Design one of the two conductors that lead a phase, 4000 A in all, from a breaker's rear terminal up to the main bus. They share the current equally.

Sizes in mm, from the terminal's upper face and its bolt line:

- The terminal is a level copper blade, 160 wide, that ends 45 behind the bolt line. The conductor lies on top of it, under the heads of two M16 bolts 60 apart. The breaker's rear wall stands 55 before the bolts.
- The bus is two upright bars, 120 high, with their middle 264 above the blade. The conductor enters the 12 mm gap between them, which runs from 88 to 100 behind the bolt line. Two M16 bolts, 60 apart, clamp that joint at mid-height.

At 65 kA the peak is 143 kA. With phases 250 apart, each conductor is pushed sideways by 8.2 kN/m. The phase's second conductor runs below and behind this one, 24 from middle to middle, and pulls it with 18 kN/m. Room air is 0 to 40 °C. One per lineup, 40 a year.

The gap in the bus sets the thickness at 12 mm. With a width of 120 mm the copper carries 2000 / 1440 = 1.39 A/mm².

The path is a plain L, so one bar is bent once on the flat, at 20 mm inside radius. The bend starts 68 mm behind the bolt line, 23 mm past the blade's end, so the lap stays flat. The lower arm begins 45 mm before the bolts and clears the breaker's wall by 10 mm. The upright arm ends level with the top of the bus bars and uses their full height as contact.

Sideways force meets the bar's 120 mm width. Over the 94 + 258 = 352 mm of bar between the joints it gives 8.2 x 352² / 8 = 127,000 N mm, about 6 MPa even across the bolt holes.

The pull of the second conductor is harder on the bar, as it meets the 12 mm thickness. Over the 198 mm of upright arm between the lower arm and the bus bars it gives at most 18 x 198² / 8 = 88,000 N mm, about 31 MPa. Half-hard copper bears that well below its yield.

Both pairs of holes are 20 mm for M16 bolts. The 2 mm of play each way takes up errors of bend and frame. Nickel plating protects the contact faces, and an epoxy coat insulates the copper between them.

The model, in OpenSCAD:

```openscad
// Near link A front.

$fn = 96;
eps = 0.1;

STAB_BOLT_Y = 575;
BAR_W = 120;
BAR_T = 12;
BAR_R = 20;  // inside
BAR_BOLTS = [-30, 30];
BAR_END = 45;
BAR_HOLE = 20;  // the holes give M16 bolts 2 each way, for the errors of bends and frames
NEAR_LANE = 675;
LINK_LEAF = -0.5 * BAR_T;
LINK_RISE = 270;

// Middle of the bar's thickness. z = 0 is the middle of the terminal blade (the stab), 6 below its upper face; the bolt line is at y = STAB_BOLT_Y.
link_y = NEAR_LANE + LINK_LEAF;
link_z = BAR_T;

function arc(centre, r, start, end, steps = $fn / 4) =
    [for (k = [0:steps])
        let (a = start + (end - start) * k / steps)
        centre + r * [cos(a), sin(a)]];

// From a breaker's stab back to a lane and up to the bus, in (y, z).
module link_profile() {
    front = STAB_BOLT_Y - BAR_END;
    top = LINK_RISE + BAR_W / 2;
    bend = [link_y - BAR_T / 2 - BAR_R, link_z + BAR_T / 2 + BAR_R];
    polygon(concat(
        [[front, link_z - BAR_T / 2]],
        arc(bend, BAR_R + BAR_T, -90, 0),
        [[link_y + BAR_T / 2, top], [link_y - BAR_T / 2, top]],
        arc(bend, BAR_R, 0, -90),
        [[front, link_z + BAR_T / 2]]
    ));
}

module bolt_hole() {
    cylinder(d = BAR_HOLE, h = BAR_T + 2 * eps, center = true);
}

// A leaf bent on the flat, with two bolt holes at the lap and at a breaker's stabs.
difference() {
    rotate([90, 0, 90])
        linear_extrude(BAR_W, center = true)
            link_profile();

    for (x = BAR_BOLTS) {
        translate([x, link_y, LINK_RISE])
            rotate([90, 0, 0])
                bolt_hole();
        translate([x, STAB_BOLT_Y, link_z])
            bolt_hole();
    }
}
```
